After evaporation, residue clings to the wall of a glass cup. This nozzle hangs from the middle of the lid and rinses it down.

- Cup: 52 mm inside diameter, upright, on the nozzle's axis.
- Lid: an M6 hole right through, 29.65 mm long. A supply fitting takes the upper 12 mm. The lid's lower face is 11.65 mm below the cup's rim.
- Two thin tubes hang 14 mm from the axis; stay within 12 mm of it.
- Flow: 1.3 mL/s of solvent, at no more than 2 bar.
- The liquid must reach the wall all round, within 30 mm below the rim.
- Ethyl acetate, cyclohexane, dichloromethane; vacuum between rinses.
- 200 a year.

To reach the wall, the solvent has to leave as jets, fast enough not to drop away. Twelve radial holes of 0.4 mm have 1.5 mm² together, so 1.3 mL/s leaves at 0.9 m/s. From the 6 mm nose to the wall is 23 mm. The jets take 27 ms and drop 3.5 mm. They land about 14 mm apart round the wall, some 22 to 23 mm below the rim. The thread decides which way they point, so one or two may strike the hanging tubes instead; whether the film closes behind these is to be tested. So is whether it closes between the jets: down to 30 mm below the rim they have some 7 mm of fall left, in which each must spread 7 mm to either side.

The holes alternate between 6.5 and 8 mm below the shoulder, which leaves more metal between them. A 3 mm bore feeds them; it is large beside the jets, so they share the flow evenly. The nose is closed at its end.

An M6 shank 15 mm long goes up into the lid and stops 2.65 mm short of the supply fitting. An 8 mm hexagon, 4 mm high, takes the spanner and stays well clear of the tubes. The piece is turned and drilled from 316, which these solvents don't attack, then passivated.

The model, in CadQuery:

```python
"""Rinse needle. At 1.3 mL/s its twelve jets leave at 0.9 m/s; they drop 3.5 on their way to the cup's wall, and strike it 14 apart.

Drawn upside down: z = 0 is the shoulder, which lies against the lid's lower face, and z points down into the cup."""

import cadquery as cq

LOW_PORT = 6
RINSE_IN = 15
RINSE_HEXAGON = (8, 4)
RINSE_NOSE = (6, 11)
RINSE_BORE = (3, 9.5)
JET_D = 0.4


r, nose, end = LOW_PORT / 2, RINSE_NOSE[0] / 2, RINSE_NOSE[1]
body = (
    cq.Workplane("XZ")
    .polyline([(0, -RINSE_IN), (r - 0.7, -RINSE_IN), (r, 0.7 - RINSE_IN), (r, -2), (r - 0.7, -2), (r - 0.7, 0), (nose, 0), (nose, end - 0.5), (nose - 0.5, end), (0, end)])
    .close()
    .revolve(360, (0, 0, 0), (0, 1, 0))
)
bore = cq.Workplane("XY", origin=(0, 0, -RINSE_IN)).circle(RINSE_BORE[0] / 2).extrude(RINSE_IN + RINSE_BORE[1])
needle = (
    cq.Workplane("XY")
    .polygon(6, RINSE_HEXAGON[0], circumscribed=True)
    .extrude(RINSE_HEXAGON[1])
    .rotate((0, 0, 0), (0, 0, 1), 30)
    .union(body)
    .cut(bore)
)

jet_depth = nose - RINSE_BORE[0] / 2 + 0.2
for k in range(12):
    jet = (
        cq.Workplane("YZ", origin=(nose - jet_depth, 0, (6.5, 8)[k % 2]))
        .circle(JET_D / 2)
        .extrude(jet_depth)
        .rotate((0, 0, 0), (0, 0, 1), 30 * k)
    )
    needle = needle.cut(jet)

result = needle
```
